In a 350 A gas-cooled welding torch, this part carries the contact tip. It brings current, wire and shielding gas from the neck to the tip.

Datum is the neck's end face, a copper ring of 10.4 mm inside and 14 mm outside diameter. Behind it the neck is threaded M10 x 1 from 3.5 to 16 mm. In front, a ceramic ring of 13.2 mm bore lies on the face, 3.9 mm thick. Round everything is the gas nozzle, 17.5 mm inside and at another potential; keep at least 2 mm from it. Its mouth is at 52 mm.

Tips are stock: M6 stud 7 mm long, then 28 mm to the end, which should lie 2 mm inside the nozzle's mouth. The wire runs in a 3.5 mm liner, and gas comes along beside it and must get out into the nozzle behind the tip. Welders replace this part with hand tools. 400 a year go into new torches.

Brass carries the current and cuts clean threads, so I turn the part from brass bar.

The tip must seat at 52 - 2 - 28 = 22 mm from the neck's face, which sets the length of the front body. It is 13 mm in diameter: it fits the ceramic ring and leaves 2.25 mm to the nozzle. Its shoulder seats on the copper ring. Behind it the M10 x 1 stud is 14 mm long, which stops 2 mm short of the neck thread's end.

A 5 mm bore takes the liner and leaves 10 mm² for gas. Two 2.5 mm cross holes, 6 and 9 mm from the neck's face, give four outlets of 20 mm² in all, just past the ceramic ring. The tip's M6 thread is 9 mm deep.

The thinnest section, under the M10 thread, is 41 mm²: 350 / 41 = 8.5 A/mm², so its heating must be tested. Flats 11 mm across at the front take a spanner.

The model, in CadQuery:

```python
"""Tip holder. Z runs from the stud's back end toward the tip; the neck's end face, the brief's datum, is at z = 14."""

import cadquery as cq

TIP_HOLDER = [(5, 0), (8, 0), (10, 1), (10, 14), (13, 14), (13, 35), (11, 36), (5, 36)]  # diameter, z
TIP_FLATS, TIP_FLATS_Z = 11, 28  # for a spanner
LENGTH = 36
GAS_PORT = 2.5

holder = (
    cq.Workplane("XZ")
    .polyline([(d / 2, z) for d, z in TIP_HOLDER])
    .close()
    .revolve(360, (0, 0), (0, 1))
)

# tip thread M6
holder = holder.cut(cq.Workplane("XY", origin=(0, 0, LENGTH)).circle(6 / 2).extrude(-9))

# gas ports
holder = holder.cut(cq.Workplane("YZ", origin=(0, 0, 20)).circle(GAS_PORT / 2).extrude(8, both=True))
holder = holder.cut(cq.Workplane("XZ", origin=(0, 0, 23)).circle(GAS_PORT / 2).extrude(8, both=True))

# spanner flats
flat_width = 8 - TIP_FLATS / 2
flat_centre = (8 + TIP_FLATS / 2) / 2
flats = (
    cq.Workplane("XY", origin=(0, 0, TIP_FLATS_Z))
    .pushPoints([(flat_centre, 0), (-flat_centre, 0)])
    .rect(flat_width, 16)
    .extrude(LENGTH - TIP_FLATS_Z)
)

result = holder.cut(flats)
```
